End piece of a prosthetic finger, pulled closed by a cord and opened by a spring. Datum: its joint axis; x to the end, z out of the back; mm.

- Link: tongue 8.3 wide, radius 4, on a 3 mm pin with a 4.5 x 0.8 head that must not stand out. The link's back ridge, 4.6 wide, ends 1.8 past the axis and stops the tip open at 44° of bend; 62° of travel follow, until the tip's underside meets the lower edge of the link's shoulder, 6.3 behind the axis and 6.8 below it (link's frame).
- Cord: 0.9 thick, up to 80 N, from an eyelet in the link 7.9 behind the axis and 4.6 below it (link's frame). It is tied to a 2 x 12 dowel. It needs at least 5 mm of arm and must clear a coil of radius 3.3 on the axis.
- The spring's 7 mm leg pushes up from inside.
- The palm side carries a soft pad, moulded on later; a thin stretched cover follows.
- End 33 to 39 from the axis; next finger 20 away.
- 30 N knock at the end. 900 a year.

The rear is a fork with round cheeks, 14 mm wide outside and 8.65 inside, with recesses for the pin's ends. Its roof is cut square to the link at 44°. A knock gives 30 x 35 = 1,050 N mm, so about 210 N on the 7 mm² stop: 30 MPa, easy for glass-filled nylon.

The cord's dowel lies at x 13, z 1.8. From there the cord has 5.3 mm of arm when open and 8.9 mm when closed, and it clears the coil. The fork runs on to x 15, so there is room to tie the knot.

Beyond x 16.5 everything below the axis is left to the pad. The hard back runs on over it like a nail and ends 35.2 mm from the axis. Two pockets beside a 1.6 mm rib key the pad.

The moulding opens toward the palm; both cross holes are reamed in a jig. The recesses for the pin's ends, 8 mm wide and 0.9 deep, would lock in that mould, so they are left out of it and spot-faced in the same jig.

The model, in CadQuery:

```python
"""Fingertip long."""

import math
import cadquery as cq

tip_lengths = {"short": 30.2, "long": 41.2}
finger_width = 14
cheek_radius = 6
link_bottom = -6.8
shoulder = 6.2
tip_rest = 44
tip_travel = 62
draft = 1
pocket_radius = 0.5
hole_lead = 0.3
fork_width = 8.7
fork_ceiling = 4.2
tip_roof_start = -1.5
nose_width = 4.6  # the end of the link's ridge is the open stop: it lies flat on 7 mm2, and 30 N at the tip's end presses it with 30 MPa
recess_d, recess_depth = 8, 0.9
pivot_d = 3
guide_d = 2
guide_press = 0.02
tip_anchor = (13, 1.8)
key_width = 2.6
tip_fork_end, tip_pad_start, tip_rib = 15, 16.5, 1.6
tip_ceiling = [(-8, -1.9), (-1.7, fork_ceiling), (1, fork_ceiling), (tip_fork_end, 6.4)]
tip_key_ceilings = {"long": [(tip_pad_start + 0.7, 6.6), (22, 5.9), (32, 2)], "short": [(tip_pad_start + 0.7, 6.2), (21.5, 4.8)]}
tip_rows = {"long": [(-8, 7, -6.4, 6.2), (-3, 7, -6.4, 6.2), (2, 7, -5.7, 6.9), (8, 6.9, -4.2, 8.6), (14, 6.8, -3.9, 9.3), (21, 6.7, -3.8, 8.6), (28, 6.6, -4.2, 6.2), (35.2, 6.3, -4.2, 2.8)],
            "short": [(-8, 7, -6.4, 6.2), (-3, 7, -6.4, 6.2), (2, 7, -5.7, 6.9), (8, 6.9, -4.2, 8.6), (13, 6.8, -4.1, 9.1), (18, 6.8, -4.4, 8.5), (24.2, 6.7, -4.8, 6.6)]}
tip_end_radius = 2.2


def section(x, y0, y1, z0, z1, n, mid, slope):
    """The outline across X at x. n: 2 is an ellipse, 6 nearly square. Both halves lean in from mid by slope."""
    y, half, edges = (y0 + y1) / 2, (y1 - y0) / 2, []
    for high in (z1 - mid, z0 - mid):
        lean = slope * abs(high)
        turns = [k * math.pi / 400 for k in range(401)]
        rise = [abs(math.sin(t)) ** (2 / n) if 0 < k < 400 else 0 for k, t in enumerate(turns)]
        fine = [cq.Vector(x, y + (half - lean * r) * math.copysign(abs(math.cos(t)) ** (2 / n), math.cos(t)), mid + high * r) for t, r in zip(turns, rise)]
        run = [0]
        for a, b in zip(fine, fine[1:]):
            run.append(run[-1] + (b - a).Length)
        points = [fine[0]]
        for k in range(1, 16):
            s = run[-1] * k / 16
            i = sum(r <= s for r in run) - 1
            points.append(fine[i] + (fine[i + 1] - fine[i]) * ((s - run[i]) / (run[i + 1] - run[i])))
        points.append(fine[-1])
        ways = [cq.Vector(0, -lean, way * high).normalized() * (run[-1] / 16) for way in (1, -1)]
        edges.append(cq.Edge.makeSpline(points, tangents=ways, parameters=list(range(17)), scale=False))
    return cq.Wire.assembleEdges(edges)


def even(rows, count):
    """Rows at even steps, on curves that pass through the given ones and never overshoot them."""
    steps = [math.hypot(b[0] - a[0], max(abs(v - u) for u, v in zip(a[1:5], b[1:5]))) for a, b in zip(rows, rows[1:])]
    rates = [[(v - u) / h for u, v in zip(a, b)] for a, b, h in zip(rows, rows[1:], steps)]
    slopes = [rates[0], *([2 * p * q / (p + q) if p * q > 0 else 0 for p, q in zip(a, b)] for a, b in zip(rates, rates[1:])), rates[-1]]
    out = []
    for i in range(count):
        s, k = i * sum(steps) / (count - 1), 0
        while k < len(steps) - 1 and s > steps[k]:
            s, k = s - steps[k], k + 1
        t, h = s / steps[k], steps[k]
        out.append([(1 + 2 * t) * (1 - t) ** 2 * a + t * (1 - t) ** 2 * h * p + t * t * (3 - 2 * t) * b + t * t * (t - 1) * h * q
                    for a, b, p, q in zip(rows[k], rows[k + 1], slopes[k], slopes[k + 1])])
    return out


def rounded_end(rows, end, depth, across, high):
    """The rows up to x = end, closed over depth by an edge that takes so much off each side, across and in height."""
    fine = even(rows, 200)
    out = [r for r in rows if r[0] < end - depth - 1]
    for angle in (0, 15, 30, 45, 60, 72, 84):
        x, off = end - depth * (1 - math.sin(math.radians(angle)) / math.sin(math.radians(84))), 1 - math.cos(math.radians(angle))
        _, y0, y1, z0, z1, n = min(fine, key=lambda r: abs(r[0] - x))
        out.append((x, y0 + across * off, y1 - across * off, z0 + high * off, z1 - high * off, n))
    return out


def lofted(rows, count, mid, slope):
    """A smooth solid along X through the rows; mid is the height of its widest line."""
    return cq.Workplane(obj=cq.Solid.makeLoft([section(*r, mid, slope) for r in even(rows, count)]))


def turned(point, angle):
    """A point x, z of a link that is bent toward the palm by angle, as the link before it sees it."""
    c, s = math.cos(math.radians(angle)), math.sin(math.radians(angle))
    return point[0] * c + point[1] * s, point[1] * c - point[0] * s


def lean(height):
    return abs(height) * math.tan(math.radians(draft))


def both_sides(half):
    """A whole outline from its half on the thumb side."""
    return [(x, -y) for x, y in half] + half[::-1]


def pocket(x0, x1, width, ceiling, y=0):
    """A drafted pocket that is open toward the palm; the sizes hold at its ceiling."""
    depth = ceiling + 11
    flare = depth * math.tan(math.radians(0.6))
    return (
        cq.Workplane("XY", origin=((x0 + x1) / 2, y, ceiling))
        .rect(x1 - x0, width)
        .workplane(offset=-depth)
        .rect(x1 - x0 + 2 * flare, width + 2 * flare)
        .loft()
        .edges("not <Z")
        .fillet(pocket_radius)
    )


def pivot_recess(side):
    return cq.Workplane("XZ", origin=(0, side * (finger_width / 2 - recess_depth), 0)).circle(recess_d / 2).extrude(-side * 3)


def stop_face(x, angle):
    """The plane through the end of a fork's roof, square to a link that lies at that angle to the fork."""
    nx, nz = turned((1, 0), angle)
    return cq.Plane(origin=(x, 0, fork_ceiling), xDir=(0, 1, 0), normal=(nx, 0, nz))


def pivot_bore():
    """Reamed through both cheeks, with a lead-in on the side that the pin comes from."""
    r, top = pivot_d / 2, finger_width / 2 - recess_depth
    return (
        cq.Workplane("XY")
        .polyline([(0, top), (r + hole_lead, top), (r, top - hole_lead), (r, top - finger_width), (0, top - finger_width)])
        .close()
        .revolve(360, (0, 0), (0, 1))
    )


def cross_hole(spot, d):
    return cq.Workplane("XZ").center(*spot).circle(d / 2).extrude(10, both=True)


def tip_body(size):
    rows = [(x, -half, half, under, back, 3.3) for x, half, under, back in tip_rows[size]]
    end, edge = tip_lengths[size] - cheek_radius, tip_end_radius
    rows[-1] = (end, *rows[-1][1:])
    return lofted(rounded_end(rows, end, edge + 0.8, edge, edge), 30, 0, math.tan(math.radians(1.5)))


def sloping_pocket(ceiling, width, y=0):
    """A pocket whose ceiling follows the back of the tip."""
    (x0, z0), (x1, z1) = ceiling[0], ceiling[-1]
    below = (
        cq.Workplane("XZ")
        .polyline([(x0 - 1, -12), (x1 + 1, -12), (x1 + 1, z1), *ceiling[::-1], (x0 - 1, z0)])
        .close()
        .extrude(6, both=True)
    )
    return pocket(x0, x1, width, 8, y).intersect(below)


def tip_fork():
    return sloping_pocket(tip_ceiling, fork_width - 0.05)


def tip_notch():
    """Its end lies flat on the link's nose when the finger is open."""
    half = [(-7, fork_width / 2 + 0.05), (-5.6, fork_width / 2 + 0.05), (-4, nose_width / 2 + 0.25), (tip_roof_start + 0.3, nose_width / 2 + 0.2)]
    beyond = cq.Workplane(stop_face(tip_roof_start, -tip_rest)).rect(40, 40).extrude(20)
    return cq.Workplane("XY", origin=(0, 0, -1)).polyline(both_sides(half)).close().extrude(9).cut(beyond)


def tip_keys(size):
    return [sloping_pocket(tip_key_ceilings[size], key_width, side * (tip_rib + key_width) / 2) for side in (1, -1)]


def tip_pad_zone():
    return (
        cq.Workplane("XZ")
        .polyline([(tip_pad_start, 0), (tip_pad_start - 0.3, -9), (45, -9), (45, 0)])
        .close()
        .extrude(10, both=True)
    )


def tip_moulding(size):
    stop = turned((-shoulder - lean(link_bottom), link_bottom), -tip_rest - tip_travel)
    cheeks = cq.Workplane("XZ").circle(cheek_radius).extrude(10, both=True)  # round cheeks
    profile = (
        cq.Workplane("XZ")
        .polyline([(0, -cheek_radius), (stop[0] - 1.5, stop[1]), (stop[0] + 1, stop[1]), (stop[0] + 3, -7), (45, -7), (45, 12), (8, 12), turned((0, cheek_radius), -22)])
        .close()
        .extrude(10, both=True)
        .union(cheeks)
    )
    body = tip_body(size).intersect(profile)
    body = body.cut(tip_pad_zone())  # the hard back runs on over the pad as the nail
    for tool in (tip_fork(), tip_notch(), *tip_keys(size)):
        body = body.cut(tool)
    return body.cut(pivot_recess(1)).cut(pivot_recess(-1))  # not in the mould: spot-faced in the reaming jig


size = "long"

result = tip_moulding(size).cut(pivot_bore()).cut(cross_hole(tip_anchor, guide_d - guide_press))
```
